Inside a power module's housing, this part ties the cover, three main terminals and four control tabs to the walls, and shuts in the soft gel that protects the circuit. From the heat sink up, the gel ends at 12.5 mm and the housing's rim is at 20; the terminals have shoulders from 14.75 to 17.25 mm, the tabs from 16.3 to 17.8, and the cover reaches down with a lip to 17.5 and three wells to 15.7. About 15 ml of gel over 22 cm² swells by 10% for 100 K. Each terminal may be pulled up with 40 N, 13.5 mm from its leg, and each tab with 50 N; screws bring 5 N·m. Mains voltage is present, and 40,000 modules are built a year.

So many pieces of different shape are tied most simply by a liquid that sets round them. A filled, flame-retardant epoxy is metered in and cured at 130 °C with the cover already in place.

The lower face is at 13.5 mm. The epoxy is poured straight onto the gel and sets while this is swollen at 130 °C; the gap opens as the gel cools and sinks. The gel's 1.5 ml of swelling over 22 cm² makes that 0.7 mm at room temperature, drawn as 1 mm. Up to 130 °C the gel only fills its gap again, without pressure.

The top is at 19 mm, 1 mm under the rim, so the cover does not make it overflow. It stands 1.2 mm above the tabs' shoulders and wets 1.5 mm of the lip and 3.3 mm of the wells.

The 5.5 mm of depth resist the terminals' tilt: 540 N·mm on a leg 12 mm wide gives about 9 MPa. The tabs' shoulders press with 31 MPa, within what a filled epoxy bears.

The part in CadQuery (millimetres):

```python
"""Epoxy."""

from math import radians, tan
import cadquery as cq

LENGTH, WIDTH, CORNER_R = 94, 34.2, 1
FIXING_PITCH = 80
TERMINAL_PITCH = 23
DRAFT = 1
SLOPE = tan(radians(DRAFT))
FIT_PLAY = 0.2  # a side, between the case's pieces
INSIDE_CORNER_R = 0.6
RECESS_W = 13  # at the seam
SEAM_Z, SEAT_Z = 20, 28
SKIRT_Z = 0.3  # the base stands proud of the housing
SEAM_L, SEAM_W = (size - 2 * (SEAM_Z - SKIRT_Z) * SLOPE for size in (LENGTH, WIDTH))
LEDGE = 0.4  # the seam is a ledge at the ends; along the sides it is flush
COVER_L = SEAM_L - 2 * LEDGE
HOUSING_WALL, COVER_WALL = 1.8, 1.9
LIP_H = 2.5  # the cover's lip inside the housing's rim
GEL_Z, GEL_GAP, EPOXY_Z = 12.5, 1, 19
TERMINAL_T, HEAD_W, HEAD_R, NECK_W = 1.5, 14.1, 0.8, 12
LEG_Y = -13.5
ANCHOR_Z, ANCHOR_H = 16, 2.5  # shoulders on the leg, as wide as the head, that key it in the epoxy
NUT_H, POCKET_PLAY, BOSS_WALL, WELL_D, WELL_PLAY = 5.2, 0.2, 1.6, 7, 1
SCREW_L = 14  # fills the nut through a lug 4 thick
WASHER_T = 1.2
SPRING_T = 1.6
TOP_Z = SEAT_Z + TERMINAL_T
SCREW_Z = TOP_Z + WASHER_T + SPRING_T
TAB_W, TAB_T, TAB_R = 2.8, 0.8, 0.4
TAB_X, TAB_Y, TAB_PITCH = 39.7, 11.8, 4.6
LUG_W, LUG_H, LUG_Z = 4.8, 1.5, 17.8  # shoulders that key the tab in the epoxy
WIRE_Z, WIRE_HOLE = 15, 1  # solder eye
TERMINAL_XS = [-TERMINAL_PITCH, 0, TERMINAL_PITCH]
TAB_XYS = [(TAB_X + k * TAB_PITCH / 2, side * TAB_Y) for side in (-1, 1) for k in (-1, 1)]
TAB_EDGE = [(TAB_W / 2, GEL_Z), (TAB_W / 2, LUG_Z - LUG_H), (LUG_W / 2, LUG_Z - LUG_H), (LUG_W / 2, LUG_Z), (TAB_W / 2, LUG_Z),
            (TAB_W / 2, SEAM_Z)]
TAB_OUTLINE = TAB_EDGE + [(-y, z) for y, z in TAB_EDGE[::-1]]


def plan(length, inset, corner_r=INSIDE_CORNER_R):
    """The case's outline, with a screw recess at each end; inset is counted from its outside at the seam."""
    return (
        cq.Sketch()
        .rect(length - 2 * inset, SEAM_W - 2 * inset)
        .push([(-LENGTH / 2, 0), (LENGTH / 2, 0)])
        .slot(LENGTH - FIXING_PITCH, RECESS_W + 2 * inset, mode="s")
        .reset()
        .vertices("<X or >X")
        .fillet(corner_r)
        .reset()
    )


def make_room():
    """The room for the epoxy, inside the housing's drafted wall, its rebate and the cover's lip."""
    bottom_z = GEL_Z + GEL_GAP
    rebate_z = SEAM_Z - LIP_H - FIT_PLAY
    lip_z = SEAM_Z - LIP_H
    low, high = ((SEAM_Z - z) * SLOPE for z in (bottom_z, rebate_z))
    drafted = (
        cq.Workplane("XY", origin=(0, 0, bottom_z))
        .placeSketch(
            plan(SEAM_L, HOUSING_WALL + low, INSIDE_CORNER_R - low),
            plan(SEAM_L, HOUSING_WALL + high, INSIDE_CORNER_R - high).moved(cq.Location((0, 0, rebate_z - bottom_z))),
        )
        .loft(ruled=True)
    )
    rebate = (
        cq.Workplane("XY", origin=(0, 0, rebate_z))
        .placeSketch(plan(SEAM_L, HOUSING_WALL))
        .extrude(lip_z - rebate_z)
    )
    inside_lip = (
        cq.Workplane("XY", origin=(0, 0, lip_z))
        .placeSketch(plan(COVER_L, COVER_WALL))
        .extrude(EPOXY_Z - lip_z)
    )
    return drafted.union(rebate).union(inside_lip)


def make_boss():
    """The round foot of a boss in the cover, with the blind well for the screw's tip."""
    pocket_z = SEAT_Z - NUT_H - POCKET_PLAY
    well_z = SCREW_Z - SCREW_L - WELL_PLAY
    height = pocket_z - well_z
    radius = WELL_D / 2 + BOSS_WALL
    cone = cq.Solid.makeCone(radius - height * SLOPE, radius, height)
    return cq.Workplane(obj=cone).translate((0, 0, well_z - BOSS_WALL))


def make_terminal():
    """The terminal's leg, with its shoulders."""
    anchor = (
        cq.Workplane("XY", origin=(0, LEG_Y, ANCHOR_Z))
        .box(HEAD_W, TERMINAL_T, ANCHOR_H)
        .edges("|Y")
        .fillet(HEAD_R)
    )
    return (
        cq.Workplane("XY", origin=(0, LEG_Y, GEL_Z))
        .rect(NECK_W, TERMINAL_T)
        .extrude(SEAM_Z - GEL_Z)
        .union(anchor)
    )


def make_tab():
    """The tab's shank, with its shoulders and solder eye."""
    eye = cq.Workplane("YZ").center(0, WIRE_Z).circle(WIRE_HOLE / 2).extrude(TAB_T, both=True)
    return (
        cq.Workplane("YZ")
        .polyline(TAB_OUTLINE)
        .close()
        .extrude(TAB_T / 2, both=True)
        .edges("|X")
        .fillet(TAB_R)
        .cut(eye)
    )


def make_epoxy():
    """Locks terminals, tabs and cover to the housing, and seals the gel in.

    This keeps the pull of cables, the screws' torque and the later folding of the terminals' heads off the solder joints down in the gel.
    """
    epoxy = make_room()
    boss, terminal, tab = make_boss(), make_terminal(), make_tab()
    for x, turn in zip(TERMINAL_XS, (0, 180, 0)):
        epoxy = epoxy.cut(boss.translate((x, 0, 0)))
        epoxy = epoxy.cut(terminal.rotate((0, 0, 0), (0, 0, 1), turn).translate((x, 0, 0)))
    for x, y in TAB_XYS:
        epoxy = epoxy.cut(tab.translate((x, y, 0)))
    return epoxy


result = make_epoxy()
```
